People wind this toy with two fingers, and your part is what they hold. It sits on a steel stem whose last 6.0 mm are 1.4 mm thick and knurled, starting 14.5 mm from the toy's centre plane. The knob may reach out to 31 mm from that plane.

It is fitted at the factory for good. Later the buyer pushes the knob through a 5.8 mm hole in a thin plate, so it has to pass that.

Normal winding takes about 5 N mm. Someone will force it to 20 N mm, and a parcel may press on its end with 10 N from the side. It should feel pleasant and have no sharp edges. 200,000 a year; the moulds have no side actions.

The 5.8 mm hole limits the diameter, so the grip is 5.5 mm. At that size, 20 N mm means 20 / 2.75 = 7.3 N at the rim. Fingers would slip on smooth plastic, so 18 small ribs run along the grip, 0.2 mm proud of its 5.1 mm core. Flutes would hold as well, but they would leave 36 long square edges just where fingers press; the ribs are round along their tops and at both ends. They run in the direction of opening, so the mould needs no side action. It parts where the ribs are widest, 0.6 mm from the neck. Up to there the core's draft runs against the neck's half of the mould, but only by 0.004 mm, and acetal shrinks by more than that.

I mould it in acetal, which is tough enough for a lasting press fit. The bore is 1.38 mm, 0.02 mm under the stem. That stretches the plastic by 1.4 %, and the knurl carries the twist. The bore is 6.0 mm deep, the full length of the seat, and has a lead-in.

The knob is 8.4 mm long and ends 22.9 mm from the centre plane. A neck of 4.0 mm diameter leads to the grip, which has a slight draft. The end rims are rounded by 0.5 mm. Fingers also press on the grip's rim at the neck and on the rim of the gate's dimple in the end, and square rims there would miss the wish for no sharp edges. The grip's rim therefore has a radius of 0.2 mm, for which the rounded corner of the neck leaves room, and the dimple's rim one of 0.1 mm. The gate sits in a 0.3 mm deep dimple in the end, so its stub never touches a finger.

The model, in CadQuery:

```python
"""Knob. From its neck at Z = 0 outward."""

from math import sqrt
import cadquery as cq

DRAFT = 0.6
PRESS = 0.02
MOUTH, MOUTH_DEEP = 0.3, 0.2  # lead-in of holes
GATE_STUB = 0.2
STEM_END = -20.5
KNOB_SEAT_D = 1.4  # the stem's knurled end
KNOB_FROM, KNOB_LONG, KNOB_D, KNOB_EDGE = -14.5, 8.4, 5.5, 0.5
KNOB_NECK, KNOB_NECK_D = 2.3, 4.0
KNOB_CORE_D, KNOB_RIM = 5.1, 0.2  # the grip between its ribs, and the rounding of its rim at the neck
KNOB_RIBS, KNOB_RIB_R, KNOB_RIB_TIP_R = 18, 0.3, 0.25  # the ribs have round ends, and thin outward as draft
KNOB_RIB_FROM, KNOB_RIB_LONG = 0.3, 5.2  # from the neck; they end short of the core's rounded rims
DIMPLE_D, DIMPLE, DIMPLE_EDGE, KNOB_GATE_D = 3.2, 0.3, 0.1, 1.0


def tier(diameter, low, high):
    """A round disc between two heights."""
    return cq.Workplane("XY", origin=(0, 0, low)).circle(diameter / 2).extrude(high - low)


def bore(diameter, depth):
    """A hole's tool from Z = 0 up, with a lead-in where it starts."""
    r = diameter / 2
    return (
        cq.Workplane("XZ")
        .polyline([(0, 0), (r + MOUTH, 0), (r, MOUTH_DEEP), (r, depth), (0, depth)])
        .close()
        .revolve(360, (0, 0, 0), (0, 1, 0))
    )


c = sqrt(0.5)
tip_z = KNOB_RIB_LONG - KNOB_RIB_TIP_R
rib = (
    cq.Workplane("XZ")
    .moveTo(0, 0)
    .threePointArc((KNOB_RIB_R * c, KNOB_RIB_R * (1 - c)), (KNOB_RIB_R, KNOB_RIB_R))
    .lineTo(KNOB_RIB_TIP_R, tip_z)
    .threePointArc((KNOB_RIB_TIP_R * c, tip_z + KNOB_RIB_TIP_R * c), (0, KNOB_RIB_LONG))
    .close()
    .revolve(360, (0, 0, 0), (0, 1, 0))
)

knob = (
    cq.Workplane("XY", origin=(0, 0, KNOB_NECK))
    .circle(KNOB_CORE_D / 2)
    .extrude(KNOB_LONG - KNOB_NECK, taper=DRAFT)
    .faces("<Z")
    .edges()
    .fillet(KNOB_RIM)
    .union(tier(KNOB_NECK_D, 0, KNOB_NECK))
    .faces("<Z or >Z")
    .edges()
    .fillet(KNOB_EDGE)
)

# Round ribs, sunk in the core: they meet it in hollow corners only, which no finger feels
ribs = (
    cq.Workplane("XY", origin=(0, 0, KNOB_NECK + KNOB_RIB_FROM))
    .polarArray(KNOB_D / 2 - KNOB_RIB_R, 180 / KNOB_RIBS, 360, KNOB_RIBS)
    .eachpoint(lambda loc: rib.val().moved(loc), useLocalCoordinates=True)
)

knob = (
    knob.union(ribs)
    .cut(tier(DIMPLE_D, KNOB_LONG - DIMPLE, KNOB_LONG))
    .union(tier(KNOB_GATE_D, KNOB_LONG - DIMPLE, KNOB_LONG - DIMPLE + GATE_STUB))
    .cut(bore(KNOB_SEAT_D - PRESS, KNOB_FROM - STEM_END))
)
knob = (
    knob.edges("%CIRCLE")
    .filter(lambda e: abs(e.radius() - KNOB_NECK_D / 2) < 1e-3 and abs(e.Center().z - KNOB_NECK) < 1e-3)
    .fillet(0.3)
)
knob = knob.faces(">Z").edges(cq.selectors.RadiusNthSelector(0)).fillet(DIMPLE_EDGE)

result = knob
```
